The door is the front of a dust drawer at the rear of a round robot. Datum: robot axis at floor level, rear is −y.

- Opening in the shell, radius 190: z = 114.5 to 298.5, x = ±161.5 at the outer face, sides splayed 30 degrees. Its corners are rounded, by 7.5 mm at the top and 16.5 mm at the foot. Three lugs 2 mm high stand on its sill at x = −139.5 to −126.5, −9.5 to 9.5 and 126.5 to 139.5.
- Bin wall at y = −146, with M4 screws from inside at x = ±70, z = 224 and 278.
- Latch: 10 mm stem at z = 267. Its cam, 14 wide, turns at y = −169.6 to −166.6 and must stop at 0 degrees, where it points up, and at 90 degrees, where it points toward −x. A wave washer, 0.8 mm high, lies between it and the door.
- A grip plate, 87 wide, lies at y = −177 on two 2.9 mm tapping screws at (±28, 258); fingers hook under it.

The fan's exhaust leaves here; the fan's inlet is 36 mm across. Pull up to 50 N. 1,000 yearly.

A curved panel with recess, bosses and slots is one moulding, in ABS with 3 mm walls. It stays 1 mm inside the opening all round, and its lower edge is notched for the sill lugs.

The recess for the grip is 90 mm wide and 13 mm deep. Its lower part goes down to 24 mm, which leaves room for fingertips behind the grip.

Three slots, 5 mm high and 244 to 282 mm long, let the air out. Together they open about 3,800 mm², nearly four times the fan's inlet. Four upright ribs behind them tie the strips together.

Four long bosses reach the bin wall and take M4 inserts, so the pull goes straight into the bin. The latch stem turns in a bore 6.6 mm long, through the wall and a boss. Two hollow pegs, 6.5 mm across, stand in the cam's way and end its turn both ways.

CAD program (FreeCAD, mm):

```python
"""Door."""

import math
import FreeCAD as App
import Part
from FreeCAD import Vector

PLATE = 3.04  # steel plate of the latch cam
WALL = 3  # outer mouldings
RIB = 1.8
DRAFT = 1  # degrees
FILLET = 1.2  # inside corners of the mouldings
SEAM = 1  # gap between covers
CLEAR = {2: 2.4, 3: 3.4, 4: 4.5, 5: 5.5, 6: 6.6}  # clearance holes, by thread
BODY_R = 190
INNER_R = BODY_R - WALL
DOOR_X, DOOR_Z0, DOOR_Z1 = 161, 115, 298
DOOR_TOP_R, DOOR_FOOT_R = 7, 16
DOOR_SPLAY = 30  # of the door's side edges, degrees
SILL_LUGS, SILL_LUG_H = [(-140, -126), (-10, 10), (126, 140)], 2  # under the door, which is notched for them
VENTS = [(176, 40), (156, 44), (136, 48)]  # height, and degrees to each side
VENT_H = 5
VENT_RIBS = (-90, -30, 30, 90)
GRIP_W, GRIP_Z0, GRIP_Z1, GRIP_FLOOR = 90, 222, 291, -177  # recess of the door grip
GRIP_GAP = 1.5
POCKET_TOP, POCKET_FLOOR = 248, -166  # room for the fingertips behind the grip
GRIP_SCREWS = [(-28, 258), (28, 258)]
LATCH_Z = 267
STEM_D = 10
CAM_Y = -169.6
CAM_W = 14
WAVE_WASHER_HIGH = 0.8
PEG_D, PEG_AT = 6.5, 21  # stops of the latch
BIN_Y0 = -146
DOOR_SCREWS = [(x, z) for x in (-70, 70) for z in (224, 278)]
FAR = 500
INWARD = Vector(0, 1, 0)


def tan(degrees):
    return math.tan(math.radians(degrees))


def box_outline(x0, x1, z0, z1, foot_r, top_r, y):
    """A closed upright outline at y, with rounded corners."""
    corners = [
        (x0 + foot_r, z0 + foot_r, foot_r, 180),
        (x1 - foot_r, z0 + foot_r, foot_r, 270),
        (x1 - top_r, z1 - top_r, top_r, 0),
        (x0 + top_r, z1 - top_r, top_r, 90),
    ]
    arcs = []
    for x, z, r, start in corners:
        angles = [math.radians(start + a) for a in (0, 45, 90)]
        arcs.append([Vector(x + r * math.cos(a), y, z + r * math.sin(a)) for a in angles])
    edges = []
    for i, arc in enumerate(arcs):
        edges.append(Part.Arc(*arc).toShape())
        edges.append(Part.LineSegment(arc[2], arcs[(i + 1) % 4][0]).toShape())
    return Part.Wire(edges)


def boss(base, direction, d, length, draft=DRAFT):
    """A drafted round boss that stands on the base point, d across at its tip."""
    return Part.makeCone(d / 2 + length * tan(draft), d / 2, length, base, direction)


def drum(r):
    return Part.makeCylinder(r, 2 * FAR, Vector(0, 0, -FAR))


def door_shape(play):
    """The door's outline, led through the wall with splayed sides."""
    sill = -math.sqrt(BODY_R**2 - DOOR_X**2)
    z0, z1 = DOOR_Z0 - play, DOOR_Z1 + play
    sections = []
    for y in (sill + 20, -BODY_R - 10):
        x = DOOR_X + play + (sill - y) * tan(DOOR_SPLAY)
        sections.append(box_outline(-x, x, z0, z1, DOOR_FOOT_R + play, DOOR_TOP_R + play, y))
    shape = Part.makeLoft(sections, True, True)
    for x0, x1 in SILL_LUGS:
        notch = Part.makePolygon([
            Vector(x0 + play - 1, 0, z0 - 1),
            Vector(x1 - play + 1, 0, z0 - 1),
            Vector(x1 - play, 0, z0 + SILL_LUG_H),
            Vector(x0 + play, 0, z0 + SILL_LUG_H),
            Vector(x0 + play - 1, 0, z0 - 1),
        ])
        shape = shape.cut(Part.Face(notch).extrude(Vector(0, -FAR, 0)))
    return shape


def recess_block(grow, top, sections, floor_r):
    """A drafted block from its floor outwards; floor_r rounds the edges of the floor."""
    x = GRIP_W / 2 + grow
    wires = []
    for y, g in sections:
        r = 6 + grow + g
        wires.append(box_outline(-x - g, x + g, GRIP_Z0 - grow - g, top + grow + g, r, r, y))
    block = Part.makeLoft(wires, True, True)
    if floor_r:
        floor = sections[0][0]
        block = block.makeFillet(floor_r, [e for e in block.Edges if abs(e.CenterOfMass.y - floor) < 0.01])
    return block


def grip_recess(grow):
    recess = recess_block(grow, GRIP_Z1, [(GRIP_FLOOR + grow, -0.5), (-BODY_R - 2, 0)], 0 if grow else GRIP_GAP / 2)
    pocket = recess_block(grow, POCKET_TOP, [(POCKET_FLOOR + grow, -1.3), (GRIP_FLOOR - 1, -0.9)], FILLET + grow)
    return recess.fuse(pocket).removeSplitter()


LATCH_PEGS = [(CAM_W / 2 + PEG_D / 2, LATCH_Z + PEG_AT), (-PEG_AT, LATCH_Z - CAM_W / 2 - PEG_D / 2)]


def door_drum():
    """The door's face: a cone that is up to 0.1 inside the shell's drum"""
    return Part.makeCone(BODY_R, BODY_R - 0.2, 2 * DOOR_Z1)


back = GRIP_FLOOR + WALL
door = door_drum().cut(drum(INNER_R)).common(door_shape(-SEAM / 2))

for z, span in VENTS:
    r = VENT_H / 2
    x = BODY_R * math.sin(math.radians(span))
    a, b = Vector(-x + r, -100, z - r), Vector(x - r, -100, z - r)
    c, d = Vector(x - r, -100, z + r), Vector(-x + r, -100, z + r)
    slot = Part.Wire([
        Part.LineSegment(a, b).toShape(),
        Part.Arc(b, Vector(x, -100, z), c).toShape(),
        Part.LineSegment(c, d).toShape(),
        Part.Arc(d, Vector(-x, -100, z), a).toShape(),
    ])
    door = door.cut(Part.Face(slot).extrude(Vector(0, -100, 0)))

# ribs behind the slots
rib_z0, rib_h = VENTS[-1][0] - 8, VENTS[0][0] - VENTS[-1][0] + 16
for x in VENT_RIBS:
    rib = Part.makeBox(RIB, BODY_R, rib_h, Vector(x - RIB / 2, -BODY_R, rib_z0))
    door = door.fuse(rib.common(drum(BODY_R - 1.2)).cut(drum(INNER_R - 2.5)))
door = door.removeSplitter()

door = door.fuse(grip_recess(WALL).common(drum(INNER_R + 1))).removeSplitter()
# where the recess meets the inside of the wall
rim = [
    e for e in door.Edges
    if all(
        abs(math.hypot(v.X, v.Y) - INNER_R) < 0.01
        and v.Y < 0
        and abs(v.X) < GRIP_W / 2 + WALL + 1
        and GRIP_Z0 - WALL - 1 < v.Z < GRIP_Z1 + WALL + 1
        for v in e.Vertexes
    )
]
door = door.makeFillet(FILLET, rim)
door = door.cut(grip_recess(0))

door = door.fuse(boss(Vector(0, back, LATCH_Z), INWARD, STEM_D + 6, CAM_Y - WAVE_WASHER_HIGH - back))  # bearing of the latch
for x, z in LATCH_PEGS:
    door = door.fuse(Part.makeCylinder(PEG_D / 2, CAM_Y + PLATE - back, Vector(x, back, z), INWARD))
    door = door.cut(Part.makeCylinder(PEG_D / 2 - 2, CAM_Y + PLATE - back, Vector(x, back, z), INWARD))

door = door.cut(Part.makeCylinder(STEM_D / 2 + 0.12, 12, Vector(0, GRIP_FLOOR, LATCH_Z), INWARD))
for x, z in GRIP_SCREWS:
    door = door.cut(Part.makeCylinder(CLEAR[3] / 2, 12, Vector(x, GRIP_FLOOR, z), INWARD))

for x, z in DOOR_SCREWS:  # bosses for the bin
    door = door.fuse(boss(Vector(x, -BODY_R, z), INWARD, 8.4, BODY_R + BIN_Y0, draft=0.6).common(drum(INNER_R + 1)))
    door = door.cut(boss(Vector(x, BIN_Y0, z), -INWARD, 4.5, 27, draft=0.55))

result = door.removeSplitter()
Part.show(result)
```
